- Purpose: carries the steering pin of a garden cart's front axle and bolts under the bed.
- Datum: the pin's axis, at the underside of the bed's two mounting flats.
- The flats have 9 mm holes for M8 bolts, 55 mm to each side and 28 mm ahead of and behind the axis. Bolt heads and washers go underneath: 6.9 mm high, 16 mm across.
- The pin is 20 mm in diameter and is welded in.
- A second plate steadies the pin lower down. Its top face is 16.5 mm below the datum. It is flat for 52 mm ahead and behind, and reaches 38 mm to each side.
- Load: 1060 N of weight, and 222 N m rocking the pin sideways.
- Splashed with mud. 30,000 a year.

The pin needs holding at two heights, so this piece is a channel with its back against the flats and its flanges standing on the lower plate. Welded together, they form a box round the pin.

The channel is 16.5 mm high to fill the gap. Inside, 12.5 mm is left for the 6.9 mm bolt heads and washers. It is 100 mm wide, so each flange stands 2 mm inside the edge of the lower plate's flat, which leaves a ledge for the weld. The washers stay 6 mm clear of the bends.

At 150 mm long it carries bolts 110 mm apart, which share the rocking moment as 222 / 0.11 = 2.02 kN a side. Beyond the lower plate the open channel sees 2.02 kN x 17 mm = 34 N m, about 61 MPa. S235 of 4 mm is ample.

A progressive die pierces the 20.2 mm pin hole and the four bolt holes, then bends the flanges with a 4 mm inside radius. Black powder coat follows welding.

The model, in OpenSCAD:

```openscad
// Pivot support, drawn upside down: z points down from the datum, and x runs across the cart.

$fn = 96;

BED_Z = 345;
RAIL_T = 2;
BOX = 25;
FLOOR_T = 2;
MESH_Z = BED_Z - RAIL_T - FLOOR_T;
UNDER_Z = MESH_Z - BOX;
DRAW_Z = 275;
PLATE_T = 4;
FRONT_PLATE_Y = 55;
BOLT_X = 28;
M8_HOLE = 9;
PLATE_Z = UNDER_Z - PLATE_T;
HOUSING = 30;
FLANGE_T = 1.5;
HOUSING_Z = DRAW_Z + HOUSING / 2;
PIVOT_Z = HOUSING_Z + FLANGE_T + PLATE_T;
SUPPORT_W = 100;
SUPPORT_L = 150;
SUPPORT_H = PLATE_Z - PIVOT_Z;
KING_HOLE = 20.2;

eps = 0.01;

// A rectangle that stands on y = 0, its two lower corners rounded.
module round_bottom(width, depth, r) {
    hull() {
        for (s = [-1, 1])
            translate([s * (width / 2 - r), r])
                circle(r);
        translate([-width / 2, r])
            square([width, depth - r]);
    }
}

// Its back on z = 0, its flanges up at +-y. holes: [x, y, diameter].
module channel(width, depth, t, length, holes = []) {
    difference() {
        rotate([90, 0, 90])
            linear_extrude(length, center = true)
                difference() {
                    round_bottom(width, depth, 2 * t);
                    translate([0, t])
                        round_bottom(width - 2 * t, depth - t + eps, t);
                }
        for (h = holes)
            translate([h[0], h[1], -eps])
                cylinder(d = h[2], h = depth + 2 * eps);
    }
}

function bolt_holes(xs) = [for (x = xs, s = [-1, 1]) [x, s * BOLT_X, M8_HOLE]];

channel(SUPPORT_W, SUPPORT_H, PLATE_T, SUPPORT_L,
        concat([[0, 0, KING_HOLE]], bolt_holes([-FRONT_PLATE_Y, FRONT_PLATE_Y])));
```
